- Carries a servo motor's type, ratings and serial number for its whole life.
- Place: a flat painted strip on the side of the aluminium housing, 20.4 mm wide and 132 mm long, with a groove along each edge.
- On the strip's centre line, 56 mm from its front end, is the open end of a 2 mm pin hole. The plate should cover it.
- The surface gets hot, as the winding inside runs near 110 °C at full load and can reach 130 °C before its thermal switches open. It also sees carton dust, drips and wiping.
- No mechanical load. 10,000 a year, each with its own serial number.

Self-adhesive polyester, 0.25 mm thick, withstands wiping and takes a printed serial number. The housing stays cooler than the winding, so film and acrylic adhesive rated for at least 130 °C will do. A riveted metal plate would put holes in the housing wall.

The blank is 18 x 70 mm. On a 20.4 mm strip that leaves 1.2 mm to each groove, so no edge hangs over where it could lift. The length gives room for the ratings and lets the plate cover the pin hole with plenty of overlap. Corners have a 2 mm radius, because square ones peel first. A steel-rule die cuts the shape in one stroke.

The model, in CadQuery:

```python
"""Nameplate, in millimetres.

The origin is the middle of the glued face, 66.5 mm from the strip's front end; y runs back along the strip, z out of the housing.
"""

import cadquery as cq

LABEL_SIZE = (18, 70, 0.25)
LABEL_R = 2

plate = (
    cq.Workplane("XY")
    .box(*LABEL_SIZE, centered=(True, True, False))
    .edges("|Z")
    .fillet(LABEL_R)
)

result = plate
```
